To keep an artificial hand where its wearer turns it, this piece rubs on the wrist's steel spindle, 17.9 mm in diameter, and gives roughly 1.2 N m of friction together with the acetal bushes that it presses the spindle against, which supply nearly half. It is fitted from outside through a radial M10 x 1 thread with a 9 mm core, and lies between two bushes round the spindle whose ends are 7.2 mm apart, centred on that hole. Four disc springs, 8 x 3.2 x 0.5 mm and 2.4 mm high when set, press on it with 240 N from a seat 11.2 mm from the spindle's axis; the screw behind them may also be run right in to lock the spindle, and 200 pieces are needed each year.

A shoe that wears instead of the steel spindle should be plastic, and a saddle with flats and a spigot is easily sintered in PA12.

The body is 8.8 mm round, so it passes the 9 mm core of the thread. Its inner face is hollowed to the spindle's 17.9 mm, which spreads 240 N over about 53 mm², or 4.5 MPa. At the middle 2.25 mm of nylon remains under the springs.

A saddle works only if it stays square to the spindle. Two flats, 6.8 mm apart, therefore stand between the bushes with 0.2 mm on each side and keep the shoe from turning as the screw is set.

A spigot of 3 mm centres the disc springs. It is 1.9 mm tall, less than the four springs pressed flat at 2 mm, so the screw never lands on it.

CAD program (CadQuery, mm):

```python
"""Friction shoe. Its z points out from the wrist's axis, which is its x."""

import cadquery as cq

PRINT_GAP = 0.2
END_PLAY = 0.1
WALL = 2
WRIST_D = 45
COLLAR_D = WRIST_D - 2 * (WALL + PRINT_GAP)
COLLAR_WEB = 16.5
BUSH_RECESS = 1.3
SPINDLE_D = 18
BUSH_L = 4
SHOE_D, SHOE_BACK = 8.8, 11.2
SHOE_SPRINGS = dict(outside=8, inside=3.2, thick=0.5, count=4, fitted_height=2.4)  # disc springs in series; the stack is 2.8 high when free, and presses with 240 N

shoe_width = COLLAR_WEB - BUSH_RECESS - 2 * (BUSH_L + PRINT_GAP)
guide_length = SHOE_SPRINGS["count"] * SHOE_SPRINGS["thick"] - END_PLAY

flats = cq.Workplane("XY").box(shoe_width, 2 * SHOE_D, COLLAR_D, centered=(True, True, False))
spindle = cq.Workplane("YZ").circle((SPINDLE_D - 0.1) / 2).extrude(SHOE_D, both=True)

shoe = (
    cq.Workplane("XY")
    .circle(SHOE_D / 2)
    .extrude(SHOE_BACK)
    .faces(">Z")
    .workplane()
    .circle((SHOE_SPRINGS["inside"] - PRINT_GAP) / 2)
    .extrude(guide_length)  # guides the disc springs
    .intersect(flats)  # two flats key it between the bushes
    .cut(spindle)
)

result = shoe
```
